A height radar hangs outside the drone's left leg, and its axis must be level although the leg leans 17.5° inward toward the top. Design what joins them. Datum: the centre of the radar's round base, with the axis pointing outboard.

The base has four M3 threads, 7 mm deep, on a 36 mm circle, above, below and to each side. A 4 mm cable leaves its centre, inboard. The leg offers the flat outer faces of two cross braces, which lie in one leaning plane; the middle between them is 24 mm inboard of the datum and 4 mm above it. Each brace is 20 mm high, and the leg is open between them. They have 4.5 mm holes 48 mm up and down the slope from that middle and 22 mm to each side; M4 screws come through from inboard and stand out 5 mm. The strut fittings leave 80 mm of width.

The radar weighs 0.4 kg and reaches 118 mm outboard. Allow for 3 g landings, rotor vibration and pesticide. 10,000 a year.

The load is small: 0.4 kg at 3 g is 12 N, and even at the radar's far end that makes only 1.7 N m at the foot. Stiffness and access decide the shape, so the bracket is a hollow cup on a slanted foot, about 2 mm thick in the wall.

The cup is 52 mm across at the radar and ends in a 3 mm face with four 3.4 mm holes on the 36 mm circle. It is open through the foot, so those screws go in from behind, and the cable leaves by an 18 mm hole in the middle. The foot is about 111 × 60 mm and 2.5 mm thick, with four 6 mm high bosses tapped M4 for the leg's screws.

It is die-cast in A380 along the radar's axis and parted at the slanted foot, so the lean needs no slide. Black paint protects it from the spray.

The part in FreeCAD (millimetres):

```python
"""Radar bracket."""

import math
import FreeCAD as App
import Part
from FreeCAD import Vector

SKID_X = 248
SKID_Z = 14
LEG_Y = 10
LEG_LEAN = 17.5
LOW_BRACE = 112
RADAR_BRACE = 208
BRACE_HOLE = 22
BRACE_WEB = 4
RADAR_X = 226
RADAR_Z = 163
RADAR_PCD = 36
EAR_T = 3
M3_CLEAR = 3.4
Y = Vector(0, 1, 0)
Z = Vector(0, 0, 1)


def frame(at, axis=Z, angle=0):
    return App.Placement(at, App.Rotation(axis, angle))


def leg_frame(side):
    return frame(Vector(0, LEG_Y, 0), Z, 90 - 90 * side) * frame(Vector(SKID_X, 0, SKID_Z), Y, -LEG_LEAN)


RADAR = frame(Vector(RADAR_X, LEG_Y, RADAR_Z), Y, 90)
RADAR_FOOT = RADAR.inverse() * leg_frame(1) * frame(Vector(BRACE_WEB / 2, 0, (LOW_BRACE + RADAR_BRACE) / 2), Y, 90)  # the braces, on the radar bracket
RADAR_FEET = [(x * (RADAR_BRACE - LOW_BRACE) / 2, y * BRACE_HOLE) for x in (-1, 1) for y in (-1, 1)]
RADAR_HOLES = [(RADAR_PCD / 2 * x, RADAR_PCD / 2 * y) for x, y in ((1, 0), (0, 1), (-1, 0), (0, -1))]


def oblong(width, height, radius, at):
    """A rectangular wire with round corners, centred on at."""
    u, v = width / 2 - radius, height / 2 - radius
    arcs = []
    for i, (x, y) in enumerate(((u, v), (-u, v), (-u, -v), (u, -v))):
        circle = Part.Circle(at + Vector(x, y, 0), Z, radius)
        arcs.append(Part.ArcOfCircle(circle, i * math.pi / 2, (i + 1) * math.pi / 2))
    edges = []
    for arc, following in zip(arcs, arcs[1:] + arcs[:1]):
        edges += [arc.toShape(), Part.LineSegment(arc.EndPoint, following.StartPoint).toShape()]
    return Part.Wire(edges)


def turned(bottom_radius, top_radius, bottom, top, edge):
    """A cone about the z axis with its top edge rounded."""
    cone = Part.makeCone(bottom_radius, top_radius, top - bottom, Vector(0, 0, bottom))
    return cone.makeFillet(edge, [e for e in cone.Edges if e.CenterOfMass.z > top - 0.01])


def post(at, way, d, length, draft=0):
    """A round boss or hole that narrows by its draft."""
    if not draft:
        return Part.makeCylinder(d / 2, length, at, way)
    tip = d / 2 - length * math.tan(math.radians(draft))
    return Part.makeCone(d / 2, tip, length, at, way)


def pad(width, height, radius, at, length, draft):
    """An oblong extruded along z with draft."""
    inset = length * math.tan(math.radians(draft))
    return Part.makeLoft([
        oblong(width, height, radius, at),
        oblong(width - 2 * inset, height - 2 * inset, radius - inset, at + Z * length),
    ], True, True)


def foot_block(bottom, top):
    """A large block between two heights over the foot."""
    block = Part.makeBox(300, 300, top - bottom, Vector(-150, -150, bottom))
    return block.transformed(RADAR_FOOT.toMatrix())


RADAR_BOSS = 6


def radar_casting():
    """A cup on a slanted foot; its origin is the middle of the radar's base, with z pointing outboard and x down."""
    way = RADAR_FOOT.Rotation.multVec(Z)
    foot = pad(108, 62, 9, Vector(RADAR_FOOT.Base.x, 0, -50), 60, 2)
    foot = foot.common(foot_block(-100, 2.5))
    bosses = [post(RADAR_FOOT.multVec(Vector(x, y, 0)), way, 12, RADAR_BOSS, 20) for x, y in RADAR_FEET]
    cup = turned(28, 26, -40, 0, 3)
    bracket = foot.multiFuse(bosses + [cup]).removeSplitter()
    bracket = bracket.common(foot_block(0, 100))
    bracket = bracket.cut(turned(26, 23.8, -40, -EAR_T, 1))
    for x, y in RADAR_HOLES + [(0, 0)]:
        bracket = bracket.cut(post(Vector(x, y, 0), -Z, M3_CLEAR if x or y else 18, EAR_T, -4))
    return bracket


bracket = radar_casting()
for x, y in RADAR_FEET:
    bracket = bracket.cut(post(RADAR_FOOT.multVec(Vector(x, y, 0)), RADAR_FOOT.Rotation.multVec(Z), 4, RADAR_BOSS))

result = bracket.removeSplitter()
Part.show(result)
```
